Two exposed, nickel-plated brass contacts on a robot's tail meet a dock that charges at 29.2 V and 8 A, and something must seat them on the plastic skin and keep them apart. From the midpoint between them, the contacts lie 35 mm to either side on a flat wall, 3 mm thick, with a 10.4 mm hole for each. A contact is a disc 34 mm across and 5 mm thick on a 10 mm shoulder, 7 mm long, drawn in by an M6 nut from behind, which clamps a washer and the cable's lug against the shoulder's end. In its back is a blind hole, 4 mm wide and 2.4 mm deep, 11.5 mm above its centre. Rain runs down the wall, and a dropped key or coin could touch both discs. The robot is built 100 times a year.

The part has to insulate, locate and stop a short. Nylon does the first, and printing it from powder adds the small features without a tool.

A plate of 122 × 48 mm, 4 mm thick, lies under both discs and reaches at least 7 mm past them, so a wet film must creep at least 11 mm, over the plate and down its edge, to reach the skin. Two 10.4 mm holes let the shoulders through to the back. Plate and skin together are 7 mm thick, as long as a shoulder, so the nut clamps on brass and not on plastic.

Tightening a nut would turn its contact and twist the cable. A peg 6 mm in diameter and 2 mm high stands in each disc's blind hole to prevent that. An M6 nut on brass takes about 4 N·m, and with the clamping all in the brass, the peg has to hold the whole of it: 348 N at 11.5 mm. Halfway up the peg, that force bends its root with 16 MPa, and printed nylon breaks at about 48 MPa. A peg of 3.7 mm, which would fit a 4 mm hole, would see 70 MPa and break. So the contact's designer is asked to widen the blind hole to 6.3 mm, at the same place and depth; that still leaves over 2 mm of brass between the hole and the disc's rim. This must be settled before the pad is made, for a disc with a 4 mm hole can't seat over the peg.

Between the discs is a gap of 36 mm. A wall 6 mm thick and 40 mm high stands in its middle, 7 mm above the plate and so 2 mm above the contacts' faces. A flat piece of metal laid across rests on the wall and can't lie flat on both discs. The wall also lengthens a wet film's way from disc to disc, from 36 mm to 47 mm round its ends.

CAD program (build123d, mm):

```python
"""Charge pad. Insulating pad on the tail, with a wall between the two contacts and a peg to keep each from turning.
The origin lies on the skin, midway between the contacts; y points up, and z outward."""

from build123d import *

CHARGE_X = 35
PAD_T = 4
CONTACT_HOLE = 10.4
CONTACT_PEG = 11.5
Z = Vector(0, 0, 1)
SIDES = (1, -1)


def pairs(x, *ys):
    return [(s * x, y) for y in ys for s in SIDES]


def bore(at, way, d, length, mode=Mode.SUBTRACT):
    """A round hole or boss in the piece being built, from at along way."""
    add(Solid.make_cylinder(d / 2, length, Plane(at, z_dir=way)), mode=mode)


def block(xs, ys, zs, mode=Mode.ADD):
    """A block between the given faces in the piece being built."""
    add(Solid.make_box(*(abs(b - a) for a, b in (xs, ys, zs)), Plane((min(xs), min(ys), min(zs)))), mode=mode)


def holes(points, d):
    """Round holes in the sketch being drawn."""
    add([Pos(*at) * Face(Wire.make_circle(d / 2)) for at in points], mode=Mode.SUBTRACT)


with BuildPart() as p:
    with BuildSketch():
        RectangleRounded(2 * CHARGE_X + 52, 48, 12)
        holes(pairs(CHARGE_X, 0), CONTACT_HOLE)
    extrude(amount=PAD_T)
    block((-3, 3), (-20, 20), (PAD_T, PAD_T + 7))
    for x, y in pairs(CHARGE_X, CONTACT_PEG):
        bore((x, y, PAD_T), Z, 6, 2, Mode.ADD)  # for a 6.3 mm hole in the contact

result = p.part
```
